Swinging on a pin in the frame, this arm carries one motor wheel of a delivery robot. Datum: the pin's axis; distances run along the arm and up.

- Pin 12 mm, in two flanged bushes, 14 mm outside, 11 mm long, with 1 mm flanges; frame lugs 38.4 mm apart.
- Axle 20 mm, at 100 along, 0 up. It has a flat 8 mm below its centre, 32 mm long, on which a 10 mm steel plate bears. The plate has four holes for M6 screws, 18 mm apart across the arm and 38 mm apart along it, centred on the axle.
- Coil spring 30 mm outside, over the axle, 69 mm long at rest; its upper seat is 87 up.
- Rubber buffers, 20 mm across: one faces down at 130 along, 42 up; one faces up at 150 along, 4 below.
- Axle travel wanted: about 5 mm down, 12 to 13 mm up.
- Loads: 800 N upward at the tyre, 74 mm to the side of the arm's middle; 15 N m of wheel torque.
- Road spray. 240 a year.

The tyre stands 74 mm to one side, so a kerb twists the arm with 800 N x 74 mm = 59 N m. The arm fills the lugs at 36 mm wide, which puts the bushes 25 mm apart. Each then takes 2.4 kN, or 18 MPa on 12 x 11 mm.

It is milled from 6061-T6. Both bores and the outline are cut in one set-up, so pin and axle stay parallel.

The underside at the axle lies 7 mm below centre and opens the bore. The plate meets the axle's flat at 8 mm, 1 mm clear of the arm, so its four M6 screws grip the axle and the flat passes the torque. The threads are 16 mm deep.

The spring sits in a 31 mm pocket, 18 mm above the axle's centre, and presses almost straight onto the axle. Behind it a 20 mm thick tail meets the buffers. Its faces, 24 above and 4 above the axis, give 12.6 mm up and 5 mm down.

A notch 6 mm wide drains the pocket through its 2.5 mm wall on each side, down to its floor. In a closed pocket spray would stand up to 6 mm deep and rust the spring's foot. The notches stop at the floor, so the 8 mm of metal over the axle's bore stays whole.

The model, in FreeCAD:

```python
"""Swing arm."""

import math
import FreeCAD as App
import Part
from FreeCAD import Vector

INNER_BEARING = (20, 42, 12)
LEAD_IN = 0.5
CLAMP_THREAD = (16, 19)
ARM_W = 36
ARM_L = 100
BUSH_D = 14
ARM_TOP, ARM_SEAT, ARM_TAIL, ARM_FACE, SPRING_POCKET = 24, 18, 4, -7, 31
DRAIN_W = 6  # width of the notches that drain the spring's pocket
ARM_OUTLINE = [(-15, -15, 14), (48, -15, 20), (66, ARM_FACE, 20), (128, ARM_FACE, 3), (137, ARM_TAIL, 9), (165, ARM_TAIL, 3), (165, ARM_TOP, 3), (-15, ARM_TOP, 14)]
CLAMP_SCREWS = [(x, y) for y in (-19, 19) for x in (-9, 9)]
TAP_DRILL = {3: 2.5, 4: 3.3, 5: 4.2, 6: 5}
HANDS = (1, -1)  # the arm's two side faces, +x and -x


def rod(d, start, end):
    start, end = Vector(start), Vector(end)
    way = end - start
    return Part.makeCylinder(d / 2, way.Length, start, way)


def bends_of(corners, radii):
    """For each inner corner of a polyline: where its bend starts, its middle and where it ends."""
    found = []
    for before, corner, after, radius in zip(corners, corners[1:], corners[2:], radii):
        back, on = (before - corner).normalize(), (after - corner).normalize()
        half = back.getAngle(on) / 2
        found.append((corner + back * (radius / math.tan(half)), corner + (back + on).normalize() * (radius / math.sin(half) - radius), corner + on * (radius / math.tan(half))))
    return found


def rounded(corners, x):
    """A face across the x axis through corners (y, z, radius)."""
    points = [Vector(x, y, z) for y, z, _ in corners]
    bends = bends_of([points[-1], *points, points[0]], [r for *_, r in corners])
    edges = []
    for (start, middle, end), following in zip(bends, bends[1:] + bends[:1]):
        edges.append(Part.Arc(start, middle, end).toShape())
        edges.append(Part.LineSegment(end, following[0]).toShape())
    return Part.Face(Part.Wire(edges))


def tapped(d, mouth, way, thread, drilled):
    """The room of a blind tapped hole."""
    mouth, way = Vector(mouth), Vector(way)
    return rod(d, mouth, mouth + way * thread).fuse(rod(TAP_DRILL[d], mouth, mouth + way * drilled)).removeSplitter()


JOURNAL_R = INNER_BEARING[0] / 2

arm = rounded(ARM_OUTLINE, -ARM_W / 2).extrude(Vector(ARM_W, 0, 0))
for y, r in ((0, BUSH_D / 2), (ARM_L, JOURNAL_R)):
    arm = arm.cut(rod(2 * r, (-ARM_W / 2, y, 0), (ARM_W / 2, y, 0)))
for hand in HANDS:  # lead-ins for the bushes and the axle
    for y, r in ((0, BUSH_D / 2), (ARM_L, JOURNAL_R)):
        arm = arm.cut(Part.makeCone(r + LEAD_IN, r, LEAD_IN, Vector(hand * ARM_W / 2, y, 0), Vector(-hand, 0, 0)))
arm = arm.cut(rod(SPRING_POCKET, (0, ARM_L, ARM_SEAT), (0, ARM_L, ARM_TOP)))
# one cut across the pocket notches both its walls, down to the floor
arm = arm.cut(Part.makeBox(ARM_W, DRAIN_W, ARM_TOP - ARM_SEAT, Vector(-ARM_W / 2, ARM_L - DRAIN_W / 2, ARM_SEAT)))
for x, y in CLAMP_SCREWS:
    arm = arm.cut(tapped(6, (x, ARM_L + y, ARM_FACE), (0, 0, 1), *CLAMP_THREAD))

result = arm.removeSplitter()
Part.show(result)
```
